Please design the iron of a small induction motor's rotor. It carries the flux of a four-pole, 60 Hz field and holds the cage, which is aluminium cast through it.

Everything is centred on the shaft. The shaft seat is 17.03 mm in diameter. The stator around it has a 55 mm bore, is 60 mm long and has 24 slots. Leave at least 0.25 mm of running clearance per side. The cage's end rings cover radii 17.5 to 27.1 mm, and every bar must open into them.

The rotor runs at 1,674 rpm with 0.53 N m and must start a loaded machine smoothly from any position, in either direction. The outside can be ground after the cage is cast. We build 6,000 motors a year.

Alternating flux would heat solid iron, so the core is a 60 mm stack of 0.5 mm M400-50A sheets, stamped and interlocked. The bore is ground to 17.00 for a press of 0.03 mm.

Outside it is 54.4 mm, which leaves an air gap of 0.3 mm.

To start from any position, the rotor must not lock onto the stator's teeth. It has 30 slots against 24, and they twist by 15° over the length, one full stator slot pitch.

Each slot runs from radius 19.2 to 26.9 mm, inside the end rings. It widens outward from 1.4 to 2.7 mm, so the iron between slots stays about 2.6 mm wide. Its top narrows to 0.6 mm under a bridge of only 0.3 mm, which keeps leakage flux low. That is too thin to stamp in 0.5 mm sheet, so the blank carries 0.25 mm more, ground off after casting.

The model, in CadQuery:

```python
"""Rotor core."""

import cadquery as cq

STACK = 60
STATOR_BORE = 55
AIR_GAP = 0.3
ROTOR_SEAT = 17
BARS = 30
SKEW = 15
BRIDGE = 0.3


def ring(bore, d, z0, z1):
    return cq.Workplane("XY", origin=(0, 0, z0)).circle(d / 2).circle(bore / 2).extrude(z1 - z0)


def rotor_bars():
    top = STATOR_BORE / 2 - AIR_GAP - BRIDGE
    bar = (
        cq.Workplane("XY", origin=(0, 0, -STACK / 2))
        .polyline([(19.2, -0.7), (top - 1.2, -1.35), (top, -0.3), (top, 0.3), (top - 1.2, 1.35), (19.2, 0.7)])
        .close()
        .twistExtrude(STACK, SKEW)
    )
    return [bar.rotate((0, 0, 0), (0, 0, 1), 360 * k / BARS).val() for k in range(BARS)]


bore_stock = 0
stock = 0

core = ring(ROTOR_SEAT - 2 * bore_stock, STATOR_BORE - 2 * AIR_GAP + 2 * stock, -STACK / 2, STACK / 2)
core = core.cut(cq.Workplane(obj=cq.Compound.makeCompound(rotor_bars())))

result = core
```
